Small ultrasonic sensors look out level from the sloping panels of an outdoor robot, to notice people nearby. Each sits in a holder on the panel's outer face.

- Sensor: 10 mm across and 7 mm long, with a lead 2 mm thick from its back.
- Panels: 5 mm thick, with a 20 mm hole for each holder.
- Three holders go on the chest, whose face looks 52 degrees above the horizontal. Three go on the back, which looks 38 degrees above it.
- The beam must lie within 10 degrees of the horizontal on both panels, with one and the same holder.
- The lead passes through the panel's hole.
- The holder stands at most 25 mm out from the panel, and has no edges for children to catch on.
- Rain and sun.
- Twelve are needed a year.

One holder for two slopes works if it splits the difference. The sensor is tilted 45 degrees from the panel's normal: on the chest it looks 52 - 45 = 7 degrees up, and on the back 38 - 45 = 7 degrees down. Both are within the 10 allowed.

Outside, the pod is half a ball of 17 mm radius, smooth from every side. That is just large enough for the tilted sensor to sink in with its face close to the surface. Its bore is 10.4 mm, for a sensor that is glued in. A narrower bore behind it leaves a shoulder for the sensor to rest on, and meets an 8 mm hole through the foot for the lead.

A spigot 19.5 mm across and 5 mm long centres the pod in the panel's hole. It can be turned there, so the sensor is aimed by hand before the pod is glued. Slanted bores that meet inside suit sintered nylon powder, which is then painted.

CAD program (build123d, mm):

```python
"""Slope pod."""

from functools import cache
from build123d import *

skin = 5
pod_r = 17
pod_spigot = 20
sonar_d = 10
LOW, HIGH = (Align.CENTER, Align.CENTER, Align.MIN), (Align.CENTER, Align.CENTER, Align.MAX)
SLANTED_SONAR = Pos(0, 0, 3) * Rot(45, 0, 0) * Pos(0, 0, 6.5)


def sonar_pod(sonar):
    with BuildPart() as pod:
        Sphere(pod_r, arc_size1=0, align=LOW)
        Cylinder(pod_spigot / 2 - 0.25, skin, align=HIGH)
        with Locations(sonar):
            Cylinder(sonar_d / 2 + 0.2, pod_r, align=LOW, mode=Mode.SUBTRACT)
            Cylinder(3.5, 8, align=HIGH, mode=Mode.SUBTRACT)
        Cylinder(4, 14, mode=Mode.SUBTRACT)
    return pod.part


@cache
def make_slope_pod():
    return sonar_pod(SLANTED_SONAR)


result = make_slope_pod()
```
